We need a flange round the upper end of a vacuum valve's body, to carry the removable bonnet with the whole drive and gate hanging from it. Service means lifting the bonnet off while the body stays in the line.

The body is a flat tube, 110 x 34 mm outside with 5 mm corners. The bonnet's flat underside lies 3 mm above the tube's end, and the joint to the tube must be made on the vacuum side.

From the tube's centre, the bonnet has clearance holes for M5 screws at (±59, ±26) and (±38, ±26) mm. The screws reach 7.2 mm below its underside at the inner four and 9.2 mm at the outer four. The seal is a standard O-ring, 92.5 x 2.65 mm.

Closing the valve hard lifts the bonnet with up to 8.2 kN. The joint must hold 1.3e-9 mbar and take bakes at 150 °C. There is room for 150 x 86 mm. Yearly need: 600.

The flange is a frame of 304, 130 x 64 x 8 mm, milled and drilled. It is welded to the tube with 0.5 mm to spare on its top face, then skimmed to 8 mm, grooved and tapped, because welding pulls it out of flat. A groove cut before the skim would end up too shallow and squeeze the O-ring too hard.

The opening is 110.2 x 34.2 mm, 0.1 mm clear of the tube all round. The tube ends 3 mm below the top face, so the sealing weld sits in that step on the vacuum side and leaves the bonnet's face free.

The O-ring lies in a groove 3.6 mm wide and 2 mm deep. With metal touching metal, it is squeezed (2.65 - 2) / 2.65 = 25%. The groove follows the opening with rounded corners. Its middle line is 300 mm long against the ring's 299 mm, so the ring lies in it almost unstretched.

Eight M5 threads run through the full 8 mm. At the worst thrust the screws take 8.2 / 8 = 1.03 kN each on average, or 72 MPa on 14.2 mm². The inner four holes leave 1.4 mm to the groove, and all eight lie outside the seal.

The part in FreeCAD (millimetres):

```python
"""Top flange."""

import FreeCAD as App
import Part
from FreeCAD import Vector

WELD_GAP = 0.1
EDGE = 0.4
BODY_W, BODY_T, WALL = 110, 34, 2.5
BODY_R = 2 * WALL
BONNET_L, BONNET_W, BONNET_T, BONNET_R = 130, 64, 8, 3
END_X, SIDE_X, SCREW_Y = 59, 38, 26  # end and side screws
END_SCREWS, SIDE_SCREWS = ([(i * x, j * SCREW_Y) for i in (-1, 1) for j in (-1, 1)] for x in (END_X, SIDE_X))
GLAND_W = 3.6
GLAND_H = 2
GLAND_OUT = 3.3


def rounded_box(length, width, height, radius, z=0):
    box = Part.makeBox(length, width, height, Vector(-length / 2, -width / 2, z))
    uprights = [e for e in box.Edges if abs(e.CenterOfMass.z - (z + height / 2)) < 1e-4]
    return box.makeFillet(radius, uprights)


def body_outline(out, height, z=0):
    return rounded_box(BODY_W + 2 * out, BODY_T + 2 * out, height, BODY_R + out, z)


flange = rounded_box(BONNET_L, BONNET_W, BONNET_T, BONNET_R)
flange = flange.makeChamfer(EDGE, [e for e in flange.Edges if e.CenterOfMass.z > BONNET_T - 1e-4])
flange = flange.cut(body_outline(WELD_GAP, BONNET_T))

gland = body_outline(GLAND_OUT + GLAND_W / 2, GLAND_H, BONNET_T - GLAND_H)
gland = gland.cut(body_outline(GLAND_OUT - GLAND_W / 2, GLAND_H, BONNET_T - GLAND_H))
flange = flange.cut(gland)

for x, y in END_SCREWS + SIDE_SCREWS:
    flange = flange.cut(Part.makeCylinder(5 / 2, BONNET_T + 2, Vector(x, y, -1)))

result = flange
Part.show(result)
```
